- Body of a motorised slide. It carries guides, screw bearings and end parts, and bolts to a machine bed. 1,200 a year, indoors.
- Datum: x from the front end face, y from the centre, z from the bed.
- Rails: 15 wide, 360 long from x 15, at y ±39, underside z 8; M4 every 60 from x 45. They must lie parallel.
- Rear bearing housing: sole z 10; M4 at x 372.5 and 380.5, y ±25; 4 mm dowels at x 376.5, y ±14.5.
- Front support: soles z 8, x -22 to 10, out to y ±45.5; M5 at x -16 and 4, dowels at x -6, all y ±40. Takes 4.2 kN forward, 46.5 up.
- End parts at x 0 (a hollow nose cap, 29 long, on M3) and 385 (a plate, on M4): screws at (y, z) ±62.5, 39 and ±59.5, 8; rear dowels ±52.5, 7.
- Guide blocks and the carriage's deck reach y ±56; its wings pass above z 49.5.
- Bed: M6 at x 40, 140, 240 from above, 15 further back from below, y ±53; 6 mm dowels at x 25 and 225, y -53.
- Flanks take sliding M3 nuts.

Nearly everything here runs the full length, so the base is a 6063 extrusion: a trough 135 wide and 48 high. That leaves 1.5 mm under the wings. Rail seats, both shoulders and the bearing housing's dowel holes are cut in one clamping, which makes the rails parallel and places the screw's driven end between them. The shoulders are 2 mm high.

The walls are 7.5 thick, with a T-slot at height 29.5 for the nuts. A bead inside thickens each wall to 9 at the upper end screws, and still clears the carriage's deck by 2.5.

At the front the walls stop at x 0, but the floor runs on 24 mm as a tongue 92 wide, because the support's toes need it under them.

The M6 heads sink into the 11.5 thick ledges. The threads from below are blind, so a long bolt can't reach a guide block. The underside is hollowed 1 mm in the middle, so the base stands on two feet. It is anodised.

The part in CadQuery (millimetres):

```python
"""Base."""

import math
import cadquery as cq

PITCH = {3: 0.5, 4: 0.7, 5: 0.8, 6: 1}
CLEARANCE = {3: 3.4, 4: 4.5, 5: 5.5, 6: 6.6}
DRILL_POINT, LEAD_IN, REAM_UNDER, REAM_RUNOUT = 140, 0.5, 0.2, 1.5
DOWEL_D = 4
PIN_PRESS = 0.03
DOWEL_TIGHT = DOWEL_D - PIN_PRESS
EDGE_BREAK = 0.3  # on the extrusions' cut edges that a hand meets
BASE_L, BASE_HALF, WALL_Z, WALL_Y = 385, 67.5, 48, 60
FOOT_Y, FLANK_Z0, FLANK_Z1, RIM_Y = 65.5, 5.5, 44.5, 63.5
BAND_Z0, BAND_Z1, BAND_DEPTH = 12.5, 23.5, 0.5
TSLOT_Z, TSLOT_MOUTH, TSLOT_LIP, TSLOT_W, TSLOT_DEPTH = 29.5, 3.5, 1.5, 5.8, 3  # takes ISO 4032 M3 nuts
TONGUE_L, TONGUE_HALF, TONGUE_R = 24, 46, 10.5  # length, half width, and radius of the corners at its root
FLOOR_Z, SEAT_Z, LEDGE_Z, LEDGE_Y = 10, 8, 11.5, 49
RELIEF_HALF, RELIEF_DEPTH = 17, 1  # hollow of the underside
BEAD_Y, BEAD_H = 58.5, 8  # thickens the wall at the upper end screws
UPPER_SCREW, LOWER_SCREW = (62.5, 39), (59.5, 8)
END_THREAD = 11.5
END_DOWEL, END_DOWEL_DEPTH = (52.5, 7), 9
MOUNT_Y, MOUNT_X0, MOUNT_PITCH, MOUNT_PAIR, MOUNT_BORE, MOUNT_BORE_DEPTH = 53, 40, 100, 15, 10.5, 7.5  # for M6 heads on spring washers
MOUNT_THREAD, MOUNT_PILOT = 8.5, 10  # blind, so that no bolt can reach a guide block
BED_DOWEL_D, BED_DOWEL_DEPTH, BED_DOWEL_X0, BED_DOWEL_PITCH = 6, 7, 25, 200  # H7, for two ISO 2338 pins in the machine's bed
RAIL_Y = 39
RAIL_W = 15
RAIL_L = 360
RAIL_X0 = 15
RAIL_PITCH = 60
RAIL_END = 30
SHOULDER_Y = RAIL_Y - RAIL_W / 2
FREE_SIDE = 0.5  # the seat runs this far past the rail's outer side, and the groove beyond lies this far below the seat
HOUSING_SET_BACK = 0.5
HOUSING_FOOT_L = 16
HOUSING_SCREW_Y = 25
HOUSING_SCREW_PITCH = 8
HOUSING_DOWEL_Y = 14.5
HOUSING_X1 = BASE_L - HOUSING_SET_BACK
SUPPORT_X1 = 10
SUPPORT_TOE_X = -22
SUPPORT_SCREW_Y, SUPPORT_SCREW_PITCH = 40, 20  # a screw at toe and heel of each foot
SUPPORT_MID_X = (SUPPORT_TOE_X + SUPPORT_X1) / 2
SIDES = (-1, 1)
RAIL_HOLES = [(RAIL_X0 + RAIL_END + k * RAIL_PITCH, s * RAIL_Y) for s in SIDES for k in range(RAIL_L // RAIL_PITCH)]
MOUNT_HOLES = [(MOUNT_X0 + k * MOUNT_PITCH, s * MOUNT_Y) for s in SIDES for k in range(3)]
MOUNT_THREADS = [(x + MOUNT_PAIR, y) for x, y in MOUNT_HOLES]
BED_DOWELS = [(BED_DOWEL_X0 + k * BED_DOWEL_PITCH, -MOUNT_Y) for k in range(2)]
HOUSING_DOWELS = [(HOUSING_X1 - HOUSING_FOOT_L / 2, s * HOUSING_DOWEL_Y) for s in SIDES]
HOUSING_HOLES = [(HOUSING_X1 - HOUSING_FOOT_L / 2 + u * HOUSING_SCREW_PITCH / 2, s * HOUSING_SCREW_Y) for s in SIDES for u in SIDES]
SUPPORT_DOWELS = [(SUPPORT_MID_X, s * SUPPORT_SCREW_Y) for s in SIDES]
SUPPORT_HOLES = [(x + u * SUPPORT_SCREW_PITCH / 2, y) for x, y in SUPPORT_DOWELS for u in SIDES]
END_HOLES = [(s * y, z) for y, z in (UPPER_SCREW, LOWER_SCREW) for s in SIDES]
END_DOWELS = [(s * END_DOWEL[0], END_DOWEL[1]) for s in SIDES]
UP = (0, 0, 1)
DOWN = (0, 0, -1)
REAR = (1, 0, 0)
NOSE = (-1, 0, 0)


def facing(point, way):
    """A place whose z axis points along way; on faces across the slide its x axis points up."""
    return cq.Location(cq.Plane(origin=point, xDir=UP if way[0] else REAR, normal=way))


def both_sides(half):
    """A symmetric outline from its +y half, which runs from the bottom to the top."""
    return [*half, *((-y, z) for y, z in reversed(half))]


def hole(*steps, mouth=0, point=False):
    """The room of a hole below z = 0, from steps (diameter, depth), with a chamfered mouth and a drill's point."""
    profile, top = [(0, 0), (steps[0][0] / 2 + mouth, 0)], mouth
    for d, depth in steps:
        profile += [(d / 2, -top), (d / 2, -depth)]
        top = depth
    tip = top + point * steps[-1][0] / 2 / math.tan(math.radians(DRILL_POINT / 2))
    profile = list(dict.fromkeys(profile + [(0, -tip)]))
    return cq.Workplane("XZ").polyline(profile).close().revolve(360, (0, 0, 0), (0, 1, 0))


def pilot_depth(d, depth):
    """How deep a blind thread is drilled."""
    return depth + 3 * PITCH[d]


def reamer_drill(d):
    return round(d - REAM_UNDER, 1)


def blind_thread(d, depth):
    return hole((d, depth), (d - PITCH[d], pilot_depth(d, depth)), point=True)


def blind_reamed(d, depth):
    return hole((d, depth), (reamer_drill(d), depth + REAM_RUNOUT), mouth=LEAD_IN, point=True)


def cut_down(body, tool, z, points, way=UP):
    """Takes holes out of a level face at height z."""
    return body.cut(tool.newObject([tool.val().moved(facing((x, y, z), way)) for x, y in points]))


def cut_along(body, tool, x, points, way):
    """Takes holes out of the face at x that looks toward way."""
    return body.cut(tool.newObject([tool.val().moved(facing((x, y, z), way)) for y, z in points]))


def base_section(stock=0):
    """The base's extrusion; stock lies on the feet, the rail seats and the floor between them."""
    lip_y, back_y, band_y = BASE_HALF - TSLOT_LIP, BASE_HALF - TSLOT_LIP - TSLOT_DEPTH, BASE_HALF - BAND_DEPTH
    slot = [(BASE_HALF, TSLOT_MOUTH / 2), (lip_y, TSLOT_MOUTH / 2), (lip_y, TSLOT_W / 2), (back_y, TSLOT_W / 2)]
    bead_z, ramp, seat_y = UPPER_SCREW[1], WALL_Y - BEAD_Y, RAIL_Y + RAIL_W / 2 + FREE_SIDE
    feet = [(RELIEF_HALF, RELIEF_DEPTH), (RELIEF_HALF, -stock), (FOOT_Y, -stock), (FOOT_Y, 0)]
    flank = [(BASE_HALF, FLANK_Z0), (BASE_HALF, BAND_Z0), (band_y, BAND_Z0), (band_y, BAND_Z1), (BASE_HALF, BAND_Z1),
             *((y, TSLOT_Z - h) for y, h in slot), *((y, TSLOT_Z + h) for y, h in reversed(slot)), (BASE_HALF, FLANK_Z1), (RIM_Y, WALL_Z)]
    wall = [(WALL_Y, WALL_Z), (WALL_Y, bead_z + BEAD_H / 2 + ramp), (BEAD_Y, bead_z + BEAD_H / 2), (BEAD_Y, bead_z - BEAD_H / 2),
            (WALL_Y, bead_z - BEAD_H / 2 - ramp), (WALL_Y, LEDGE_Z), (LEDGE_Y, LEDGE_Z)]
    floor = [(LEDGE_Y, SEAT_Z - FREE_SIDE), (seat_y, SEAT_Z - FREE_SIDE), (seat_y, SEAT_Z + stock), (SHOULDER_Y + stock, SEAT_Z + stock), (SHOULDER_Y + stock, FLOOR_Z + stock)]
    return both_sides(list(dict.fromkeys(feet + flank + wall + floor)))


base = cq.Workplane("YZ", origin=(-TONGUE_L, 0, 0)).polyline(base_section()).close().extrude(TONGUE_L + BASE_L)
# the floor runs on as a tongue inside the nose cap
beside_tongue = (
    cq.Workplane("XY")
    .pushPoints([(-TONGUE_L, s * (TONGUE_HALF + TONGUE_L)) for s in SIDES])
    .rect(2 * TONGUE_L, 2 * TONGUE_L)
    .extrude(WALL_Z)
    .edges("|Z")
    .fillet(TONGUE_R)
)
base = base.cut(beside_tongue)
# the tongue's tips and the lower edges of both ends are broken
base = base.edges("|Z and <X").sort(lambda e: e.Length())[-2:].chamfer(EDGE_BREAK)
base = (
    base.edges()
    .filter(lambda e: round(e.Center().z, 4) in (0, RELIEF_DEPTH) and e.Length() < BASE_L / 2)
    .chamfer(EDGE_BREAK)
)
base = cut_down(base, hole((4, SEAT_Z)), SEAT_Z, RAIL_HOLES)
base = cut_down(base, hole((4, FLOOR_Z)), FLOOR_Z, HOUSING_HOLES)
base = cut_down(base, hole((5, SEAT_Z)), SEAT_Z, SUPPORT_HOLES)
base = cut_down(base, hole((DOWEL_TIGHT, FLOOR_Z), mouth=LEAD_IN), FLOOR_Z, HOUSING_DOWELS)
base = cut_down(base, hole((DOWEL_TIGHT, SEAT_Z), mouth=LEAD_IN), SEAT_Z, SUPPORT_DOWELS)
base = cut_down(base, hole((MOUNT_BORE, MOUNT_BORE_DEPTH), (CLEARANCE[6], LEDGE_Z)), LEDGE_Z, MOUNT_HOLES)
for d, z, points in ((CLEARANCE[6], 0, MOUNT_HOLES), (DOWEL_TIGHT, 0, SUPPORT_DOWELS), (DOWEL_TIGHT, RELIEF_DEPTH, HOUSING_DOWELS)):
    base = cut_down(base, hole((d, 1), mouth=EDGE_BREAK), z, points, DOWN)
base = cut_down(base, hole((6, MOUNT_THREAD), (6 - PITCH[6], MOUNT_PILOT)), 0, MOUNT_THREADS, DOWN)
base = cut_down(base, blind_reamed(BED_DOWEL_D, BED_DOWEL_DEPTH), 0, BED_DOWELS, DOWN)
base = cut_along(base, blind_thread(3, END_THREAD), 0, END_HOLES, NOSE)
base = cut_along(base, blind_thread(4, END_THREAD), BASE_L, END_HOLES, REAR)
base = cut_along(base, hole((DOWEL_TIGHT, END_DOWEL_DEPTH), (reamer_drill(DOWEL_TIGHT), END_DOWEL_DEPTH), mouth=LEAD_IN, point=True), BASE_L, END_DOWELS, REAR)

result = base
```
